Turns four ball rows round at the end of a runner block. Datum: rail's middle, y up, z = 0 at the carriage's end face.

- 4 mm balls: loaded rows at x ±9.25, return tubes (4.4 bore) at ±19.25, all at y ±4.25.
- Size 20 rail with ground tracks; top at y 5.
- Half-round turn guides at x ±14.25: radius 2.8, 16 long, with 2.08 mm pegs.
- Carriage: 3 mm holes, 3 deep, at (±10, 14.5); M3 threads at (±18.5, 12); grease from a 3.3 mm bore at (0, 11.5).
- Outside it: a 1.5 mm rubber wiper, a 1 mm plate and M3 × 16 screws with heads 1.65 high.
- Room: x -23.5 to 25, y -11.5 to 17.5; 14 mm deep with wiper, plate and heads.
- 12,000 a year.

The balls need smooth curved channels, four in each of 12,000 caps a year, so the cap is moulded in acetal and parted on the face that meets the carriage. Each turn is then an open half channel, 4.4 mm wide, that draws straight out.

The channels go 7.2 mm deep in an 8.5 mm body, which leaves 1.3 mm behind them. Pockets 5 mm deep in the outer face keep the walls even.

Along the rail the opening is 0.25 mm clear and follows the ground tracks. The tongues this makes reach into the tracks and lift each ball out.

Two 2.95 mm pegs line the turns up with the tracks; the screws only clamp. Collars 6 mm wide and 1.5 high pass through the wiper and take the screws' force, so the rubber is not squeezed. A duct, 1.8 wide and 1.2 deep, takes grease to both guides.

Body, wiper, plate and heads come to 12.65 mm, inside the 14.

The part in build123d (millimetres):

```python
"""Return cap. Its tongues reach into the rail's tracks and lift four ball rows round into the return bores."""

import math
from build123d import *

SEAT = -13
RAIL_W = 20
RAIL_TOP = 5
RAIL_FLANK = [(RAIL_W / 2, SEAT), (RAIL_W / 2, -11), (6, -7.5), (6, -5.5), (9, -2.5), (9, 2.5), (6.5, RAIL_TOP)]
BALL_D = 4
BALL_X = 9.25
BALL_Y = 4.25
TURN_R = 5
TRACK_R = 0.52 * BALL_D
TRACK_SHIFT = (TRACK_R - BALL_D / 2) * math.sin(math.radians(45))  # a track's centre lies past the ball's, so that they touch at 45 degrees
RETURN_D = 4.4
CAP_W, CAP_TOP, CAP_T, CAP_SCREW_X, CAP_SCREW_Y = 46, 17, 8.5, 18.5, 12
CAP_GAP = 0.25
CAP_CORING = 5
GUIDE_L = 16
GUIDE_PEG_D = 2
DUCT_W = 1.8
DUCT_DEPTH = 1.2
PEG_X = 10
PEG_Y = 14.5
PEG_L = 2.5
PEG_PLAY = 0.05
PEG_HOLE_D = 3
COLLAR_D = 6
WIPER_T = 1.5
CARRIAGE_Y = (-10.5, 17.5)
GREASE_Y = 11.5
CLEARANCE = {3: 3.4, 4: 4.5, 5: 5.5, 6: 6.6}
EDGE = 0.4
DRAFT = 1
UP = (Align.CENTER, Align.CENTER, Align.MIN)
SIDES = (-1, 1)
CAP_HOLES = [(s * CAP_SCREW_X, CAP_SCREW_Y) for s in SIDES]
CAP_PEGS = [(s * PEG_X, PEG_Y) for s in SIDES]


def band(xs, ys, radius=0, mode=Mode.ADD):
    """A rectangle between two x and two y."""
    with Locations((sum(xs) / 2, sum(ys) / 2)):
        if radius:
            RectangleRounded(abs(xs[1] - xs[0]), abs(ys[1] - ys[0]), radius, mode=mode)
        else:
            Rectangle(abs(xs[1] - xs[0]), abs(ys[1] - ys[0]), mode=mode)


def about(width, middle=0):
    return middle - width / 2, middle + width / 2


def rail_section(gap=0, tracks=False):
    """The rail, or an opening that clears it by gap; a negative gap grips it."""
    with BuildSketch() as section:
        Polygon(*RAIL_FLANK, *[(-x, y) for x, y in reversed(RAIL_FLANK)], align=None)
        if gap:
            offset(amount=gap, kind=Kind.INTERSECTION)
        if tracks:
            with GridLocations(2 * (BALL_X + TRACK_SHIFT), 2 * (BALL_Y + TRACK_SHIFT), 2, 2):
                Circle(TRACK_R - gap, mode=Mode.SUBTRACT)
    return section.sketch


def cap_outline(gap, tracks=False):
    """The face of a return cap, wiper or wiper plate, astride the rail."""
    opening = rail_section(gap, tracks)
    with BuildSketch() as outline:
        band(about(CAP_W), (CARRIAGE_Y[0], CAP_TOP), 2)
        add(opening, mode=Mode.SUBTRACT)
    return outline.sketch


def cap_channels():
    """The hollows in a return cap's inner face: four ball turns, two seats for the turn guides, and a grease duct to each seat."""
    half, pivot = RETURN_D / 2, BALL_X + TURN_R
    with BuildPart() as channels:
        for s in SIDES:
            with BuildSketch(), Locations((s * pivot, 0)):
                band((0, TURN_R - half), about(GUIDE_L + 0.1))
                with GridLocations(0, 2 * BALL_Y, 1, 2):
                    Polygon((0, -half - 0.2), (TURN_R, -half), (TURN_R, half), (0, half + 0.2), align=None)
                    with Locations((TURN_R, 0)):
                        Circle(half)
            revolve(axis=Axis((s * pivot, 0, 0), (0, -1, 0)), revolution_arc=180)
        with BuildSketch():
            band(about(2 * pivot + DUCT_W), about(DUCT_W, GREASE_Y))
            for s in SIDES:
                band(about(DUCT_W, s * pivot), (GUIDE_L / 2 - 1, GREASE_Y))
        extrude(amount=DUCT_DEPTH, taper=2 * DRAFT)
    return channels.part


outline, channels = cap_outline(CAP_GAP, tracks=True), cap_channels()
with BuildPart() as cap:
    extrude(outline, CAP_T, taper=DRAFT / 2)
    add(channels, mode=Mode.SUBTRACT)
    with BuildSketch(Plane.XY.offset(CAP_T)):  # cored to an even wall
        band(about(2 * CAP_SCREW_X - COLLAR_D - 1), (RAIL_TOP + 3, CAP_TOP - 2), 1)
        for s in SIDES:
            band((s * (RAIL_W / 2 + 0.6), s * (BALL_X + TURN_R - GUIDE_PEG_D)), about(2), 0.6)
            band((s * (BALL_X + TURN_R + GUIDE_PEG_D), s * (CAP_W / 2 - 1.5)), about(2), 0.6)
            band((s * (RAIL_W / 2 + 2), s * (CAP_W / 2 - 1.5)), about(1.6, -2 * BALL_Y), 0.6)
            band((s * (CAP_SCREW_X - 2), s * (CAP_W / 2 - 1.5)), about(1.4, RAIL_TOP + 3.1), 0.6)
    extrude(amount=-CAP_CORING, taper=DRAFT, mode=Mode.SUBTRACT)
    with BuildSketch(), Locations(CAP_PEGS):  # line the turns up with the tracks
        Circle((PEG_HOLE_D - PEG_PLAY) / 2)
    extrude(amount=-PEG_L, taper=DRAFT)
    chamfer(cap.edges().group_by(Axis.Z)[0], EDGE)
    with BuildSketch(Plane.XY.offset(CAP_T)), Locations(CAP_HOLES):  # collars take the screws' force past the wiper
        Circle(COLLAR_D / 2)
    extrude(amount=WIPER_T, taper=DRAFT)
    with Locations(CAP_HOLES):
        Cone(CLEARANCE[3] / 2, CLEARANCE[3] / 2 + 0.15, CAP_T + WIPER_T, align=UP, mode=Mode.SUBTRACT)
    with GridLocations(2 * (BALL_X + TURN_R), 0, 2, 1):
        Hole(GUIDE_PEG_D / 2)

result = cap.part
```
